The rotor of a small propeller motor hangs on this piece, which joins propeller, bell and bearings. Heights are in mm from the motor's mounting face, upward.

- Two ball bearings, 1.5 bore, fill 0 to 2 and 6.3 to 8.3. The rotor is inserted from above.
- An aluminium bell hub with a drilled 1.5 hole sits from 8.9 to 11.0. It must stay at that height, turn with the shaft, and keep 0.1 to 0.2 of end play over the upper bearing.
- A push-fit propeller hub for a 1.5 shaft covers 11.0 to 15.7; nothing may stand above it.
- Below the lower bearing come a washer 0.2 thick and an E-clip DIN 6799 size 1.2, 0.3 thick, which keep the rotor from lifting out. Nothing may reach below -2.
- Thrust is 1.25 N upward, torque up to 11 mN m in braking, speed 30,000 rpm.
- Used outdoors in the dry. 20,000 a year.

Bearings and propeller need a hard, accurate, rust-resistant surface, and 20,000 a year suit heading from wire. So the shaft is stainless 420: headed, rolled, hardened, then ground to 1.49 mm where bearings and propeller sit.

A headed collar, 2.3 mm across and 0.45 thick, has its top at 8.9. The bell is pressed down to it, which fixes the height and leaves 0.15 mm of play above the bearing. Over the hub's 2.1 mm a rolled knurl of 1.6 mm bites into the 1.5 hole and carries the torque.

The clip's groove is 1.2 mm across and 0.35 wide, with 1.1 mm of shaft below it. That tail is headed to 1.46 mm, so it passes the bearings without grinding. The shaft ends at -1.6 below and flush with the propeller above. In braking its shear stress is 16 × 11 / (π × 1.49³) = 17 MPa.

CAD program (FreeCAD, mm):

```python
"""Motor shaft."""

import FreeCAD as App
import Part
from FreeCAD import Vector

SHAFT_D, SHAFT_TOP = 1.5, 15.7
JOURNAL_D, KNURL_D = SHAFT_D - 0.01, SHAFT_D + 0.1  # ground for the bearings and the propeller; the knurl bites into the cap's drilled hole
CLIP_GROOVE_D = 1.2
CLIP_GROOVE_W = 0.35
CLIP_LAND = 1.1
CLIP_T = 0.3
TAIL_D = 1.46
WASHER_T = 0.2
STOP_D, STOP_T, END_FLOAT = 2.3, 0.45, 0.15  # the cap is pressed down to a collar on the shaft, and the bell keeps its float
TUBE_TOP = 8.3
LEAD_IN = 0.3
LEAD_IN_W = 0.1
CAP_TOP = 11
CAP_UNDER = TUBE_TOP + END_FLOAT + STOP_T
CLIP_Z = -WASHER_T - CLIP_T  # below the motor's mounting face, where the clip slides on from the side
SHAFT_END = CLIP_Z - CLIP_LAND


def turned(profile):
    """The solid of a ring of points (radius, z) about z."""
    points = [Vector(r, 0, z) for r, z in profile]
    face = Part.Face(Part.makePolygon(points + points[:1]))
    return face.revolve(Vector(0, 0, 0), Vector(0, 0, 1), 360)


r, tail = JOURNAL_D / 2, TAIL_D / 2
groove, stop, knurl = CLIP_GROOVE_D / 2, STOP_D / 2, KNURL_D / 2
shaft = turned([
    (0, SHAFT_END), (tail - LEAD_IN_W, SHAFT_END), (tail, SHAFT_END + LEAD_IN), (tail, CLIP_Z),
    (groove, CLIP_Z), (groove, CLIP_Z + CLIP_GROOVE_W), (r, CLIP_Z + CLIP_GROOVE_W),
    (r, CAP_UNDER - STOP_T), (stop, CAP_UNDER - STOP_T), (stop, CAP_UNDER),
    (knurl, CAP_UNDER), (knurl, CAP_TOP), (r, CAP_TOP),
    (r, SHAFT_TOP - LEAD_IN), (r - LEAD_IN_W, SHAFT_TOP), (0, SHAFT_TOP),
])

result = shaft
Part.show(result)
```
